The last joint of a robot wrist turns a tool flange. Its shaft needs a bearing housing on the wrist's nose.

- Datum: the nose face, 79 mm across, with a 62 mm bore and six M4 threads on a 71 mm circle.
- The shaft runs in two taper roller bearings, 25 × 47 × 15 mm, set back to back. The backs of their outer rings are 1.5 and 8 mm in front of the face.
- A 40 × 52 × 7 mm lip seal runs on the shaft, 25 to 32 mm in front.
- The turning tool plate, 63 mm across, begins 34 mm in front.
- The nose swings between fork cheeks 86 mm apart.
- Peak bending moment: 150 N m.
- Oil inside, hose water outside.
- 500 a year.

Every seat is round and on one axis, so this is a turned piece in 6061-T6, black anodised.

A web 6.5 mm thick, with a 41 mm bore, stands between the outer rings and takes the thrust of both. The seats are 46.98 mm, which holds the 47 mm rings tight. The seal has its own 52 mm seat at the mouth, and the housing ends 2 mm short of the tool plate.

A spigot 13.5 mm long centres the housing in the wrist. Its groove, 2.7 mm wide, takes an O-ring of 2 mm cord and leaves 6 mm of wall over the bearing.

The flange is 79 mm across, which leaves 3.5 mm to each cheek, and 12 mm thick. At 150 N m the most loaded of the six M4 screws sees 4 × 150 / (6 × 0.071) = 1.4 kN, below its preload. In front of the flange the barrel drops to 62 mm, so the screw heads clear it by 1 mm.

The model, in CadQuery:

```python
"""Output housing."""

import math
import cadquery as cq

GROOVE_W, GROOVE_H = 2.7, 1.5  # for O-rings of 2 mm cord, squeezed by a quarter
PLAY = 0.02  # off the radius of a pilot that slides into its bore
SMALL_PRESS = 0.01
CLEARANCE = {3: 3.4, 4: 4.5, 5: 5.5, 6: 6.6, 8: 9, 10: 11, 16: 18}
WRIST_NOSE_R = 39.5
WRIST_NOSE_X = 56
MITRE_HUB = (22, 36)
OUTPUT_BORE = 62
SPACER_L = 6.5


def chamfered(profile):
    """The corners of a half section (r, z), where a third number breaks that corner."""
    corners = []
    for before, (r, z, *c), after in zip(profile[-1:] + profile, profile, profile[1:] + profile[:1]):
        corners += [tuple(u + (v - u) * c[0] / math.dist((r, z), p[:2]) for u, v in zip((r, z), p)) for p in (before, after)] if c else [(r, z)]
    return corners


OUTPUT_BEARINGS = [MITRE_HUB[1] + SPACER_L, MITRE_HUB[1] + 2 * SPACER_L + 15]  # from the wrist's centre
CUP_R, CUP_BACKS = 23.5 - SMALL_PRESS, (OUTPUT_BEARINGS[0] + 15 - WRIST_NOSE_X, OUTPUT_BEARINGS[1] - WRIST_NOSE_X)
OUTPUT_HOUSING = [(CUP_R, CUP_BACKS[0] - 15, 0.3), (OUTPUT_BORE / 2 - PLAY, CUP_BACKS[0] - 15, 0.8), (OUTPUT_BORE / 2 - PLAY, 0), (WRIST_NOSE_R, 0, 0.3),
                  (WRIST_NOSE_R, 12, 0.3), (31, 12), (31, 32, 1), (26, 32, 0.5), (26, 25), (CUP_R, 25, 0.3), (CUP_R, CUP_BACKS[1]), (20.5, CUP_BACKS[1]),
                  (20.5, CUP_BACKS[0]), (CUP_R, CUP_BACKS[0])]
OUTPUT_GROOVE = (OUTPUT_BORE - 2 * GROOVE_H, -4 - GROOVE_W, -4)

piece = cq.Workplane("XZ").polyline(chamfered(OUTPUT_HOUSING)).close().revolve(360, (0, 0), (0, 1))

d, low, high = OUTPUT_GROOVE
groove = cq.Workplane("XY", origin=(0, 0, low)).circle(WRIST_NOSE_R).circle(d / 2).extrude(high - low)

screws = cq.Workplane("XY").polarArray(71 / 2, 30, 360, 6).circle(CLEARANCE[4] / 2).extrude(12)

result = piece.cut(groove).cut(screws)
```
